Two equal links join the jaw and hook of a drum lifter's rim clamp, one on each side. When the drum's weight tips the jaw, they pull the hook shut. Positions are from the jaw's pivot axis, forward and up positive.

- Jaw's pin: 10 mm, at (48, 46) open and (58, 32) closed.
- Hook's pin: 10 mm, at (-8, 97) open and (15, 94) closed.
- Obstacle: a fixed boss 20 mm across at (0, 67), in the link's own plane.
- Sideways room: from 11.5 to 21 mm off the clamp's mid-plane.
- Load: 3.0 kN of pull in each link with the heaviest drum the truck can lift.
- The eyes must turn freely on the pins, in damp air and without regular greasing.
- 3,000 a year.

A straight link is the first thought, but it does not fit. With the clamp open, the line between the pins passes 16.8 mm from the boss's centre. Half of a 20 mm wide link plus the boss's radius needs 20 mm. I therefore bow the link 7 mm away from the boss, which leaves about 3 mm of air.

The pins are 75.7 mm apart. The bow adds bending to the pull: 3,000 N x 7 mm on a section 20 x 8 mm gives 39 MPa, plus 19 MPa of direct pull. Beside the holes, 79 mm² carry the load at 38 MPa. S355 plate takes this easily.

At 8 mm thick the link has 1.5 mm of side play in its 9.5 mm of room. It is laser-cut, and its eyes are reamed to 10.1 mm so that they run freely on the 10 mm pins. Tumbling takes off the sharp edges, and zinc plating protects it from damp.

CAD program (CadQuery, mm):

```python
"""Link. The origin is the jaw's pin, x runs to the hook's pin, and the bow is toward -y, away from the boss.

JAW_Z and HOOK_Z are the heights of the jaw's and the hook's pivots above the floor; each pin is given from its own pivot.
"""

from math import hypot
import cadquery as cq

THICK = 8
DOWEL_FREE = 10.1
HOOK_Z = 895
JAW_Z = 828
JAW_PIN = (48, 46)
HOOK_PIN = (-8, 30)
LINK_W = 20
LINK_T = THICK
LINK_BOW = 7
LINK_X, LINK_Z = HOOK_PIN[0] - JAW_PIN[0], HOOK_Z + HOOK_PIN[1] - JAW_Z - JAW_PIN[1]
LINK_L = hypot(LINK_X, LINK_Z)

# radius of the bowed middle line, and half the width laid square to it at the pins
bow_r = ((LINK_L / 2) ** 2 + LINK_BOW**2) / (2 * LINK_BOW)
dx = LINK_W / 2 * (LINK_L / 2) / bow_r
dy = LINK_W / 2 * (bow_r - LINK_BOW) / bow_r

result = (
    cq.Workplane("XY")
    .moveTo(-dx, -dy)
    .threePointArc((LINK_L / 2, -LINK_BOW - LINK_W / 2), (LINK_L + dx, -dy))
    .threePointArc((LINK_L + dy, dx), (LINK_L - dx, dy))
    .threePointArc((LINK_L / 2, -LINK_BOW + LINK_W / 2), (dx, dy))
    .threePointArc((-dy, dx), (-dx, -dy))
    .close()
    .pushPoints([(0, 0), (LINK_L, 0)])
    .circle(DOWEL_FREE / 2)
    .extrude(LINK_T / 2, both=True)
)
```
